In this fan motor the rotor's shell drives the wheel directly, so the shaft only holds the rotor in its bearings. Levels are from the rear face of the rear bearing, towards the wheel.

Requirements:
- Two 6204 bearings (20 mm bore, 14 mm wide) at 0–14 and 76–90. A spring pushes the front one forward with 150 N.
- The rear bearing is kept on by a DIN 471 circlip, 20 × 1.2, behind it.
- Aluminium hub, 20 mm bore, from 94 to 120.5; the shell's end face is at 124.5.
- A thin plastic disc, 24 mm bore and 1 mm thick, sits against the hub at 93–94.
- Rotor about 7 kg, centred some 10 mm ahead of the front bearing's middle, in any attitude.
- The magnets pull sideways during assembly, so a mandrel with an M6 thread guides the rotor in from the rear.
- 3,000 shafts a year.

Strength doesn't size this shaft. The rotor's 70 N at 10 mm gives 0.7 N·m, or 0.9 MPa in a 20 mm section. Fits and straightness matter, so it is C45, turned from both ends and ground between centres.

The journals are 20.01 mm for a light press in the bearings. Between them the shaft drops to 19.5 mm, so the front bearing slides freely over most of the length and less has to be ground.

A 27 mm collar, 3 mm wide, takes the spring's push from the front bearing. Next to it a 24.08 mm step, 1 mm long, grips the plastic disc. The hub seat is 20.03 mm, knurled, with a chamfered end to start the press.

At the rear are the 19 × 1.3 mm circlip groove and an M6 hole, 18 mm deep. Its 60° countersink also serves as centre hole.

CAD program (build123d, mm):

```python
"""Shaft, along z towards the wheel. The rear bearing's rear face, from which the levels are given, is at z = -69."""

from math import radians, tan
from build123d import *

FACE_Z = 54.5
HUB_Z = 25
HUB_FIT = 0.03
PLASTIC_FIT = 0.08
SHAFT_D, JOURNAL_D, WAIST_D, COLLAR_D, SHAFT_END = 20, 20.01, 19.5, 27, -73
BEARING_W = 14
FRONT_Z = 7
REAR_Z = -69
GUIDE_D = 6
GUIDE_L = 18
TUBE_TOP = FRONT_Z + BEARING_W
SHAFT_GROOVE = (19, 1.3)
SLINGER_BORE = 24
SLINGER_T = 1
UP = (Align.CENTER, Align.CENTER, Align.MIN)


def turned(*corners):
    """A solid of revolution about z from corners (r, z) or (r, z, fillet)."""
    with BuildPart() as solid:
        with BuildSketch(Plane.XZ) as section:
            Polygon(*[c[:2] for c in corners], align=None)
            for r, z, radius in (c for c in corners if len(c) == 3):
                fillet(section.vertices().sort_by_distance((r, z, 0))[0], radius)
        revolve(axis=Axis.Z)
    return solid.part


def ring(bore, outside, height):
    return turned((bore / 2, 0), (outside / 2, 0), (outside / 2, height), (bore / 2, height))


def shaft_head():
    """From the front end to the collar: the hub's seat and the step that carries the inner disc."""
    seat, step = (SHAFT_D + HUB_FIT) / 2, (SLINGER_BORE + PLASTIC_FIT) / 2
    return [(seat - 0.5, FACE_Z), (seat, FACE_Z - 1), (seat, HUB_Z), (step, HUB_Z), (step, HUB_Z - SLINGER_T), (COLLAR_D / 2, HUB_Z - SLINGER_T)]


def shaft_tail(stock=0):
    """From the rear end to the collar: two journals with a waist between them."""
    journal, waist = JOURNAL_D / 2 + stock, WAIST_D / 2
    return [(SHAFT_D / 2 - 0.5, SHAFT_END), (journal, SHAFT_END + 0.5 + stock), (journal, REAR_Z + BEARING_W + 1), (waist, REAR_Z + BEARING_W + 3),
            (waist, FRONT_Z - 3), (journal, FRONT_Z - 1), (journal, TUBE_TOP), (COLLAR_D / 2, TUBE_TOP)]


with BuildPart() as shaft:
    add(turned((0, SHAFT_END), *shaft_tail(), *shaft_head()[::-1], (0, FACE_Z)))
    add(Pos(0, 0, REAR_Z - SHAFT_GROOVE[1]) * ring(SHAFT_GROOVE[0], COLLAR_D, SHAFT_GROOVE[1]), mode=Mode.SUBTRACT)
    for end, r in ((Pos(0, 0, SHAFT_END), GUIDE_D / 2 + 1), (Pos(0, 0, FACE_Z) * Rot(180, 0, 0), 2)):  # centre holes
        with Locations(end):
            Cone(r, 0, r / tan(radians(30)), align=UP, mode=Mode.SUBTRACT)
    with Locations((0, 0, SHAFT_END)):  # M6 for the mandrel that guides the magnets past the core and draws the rotor in
        Cylinder(GUIDE_D / 2, GUIDE_L, align=UP, mode=Mode.SUBTRACT)

result = shaft.part
```
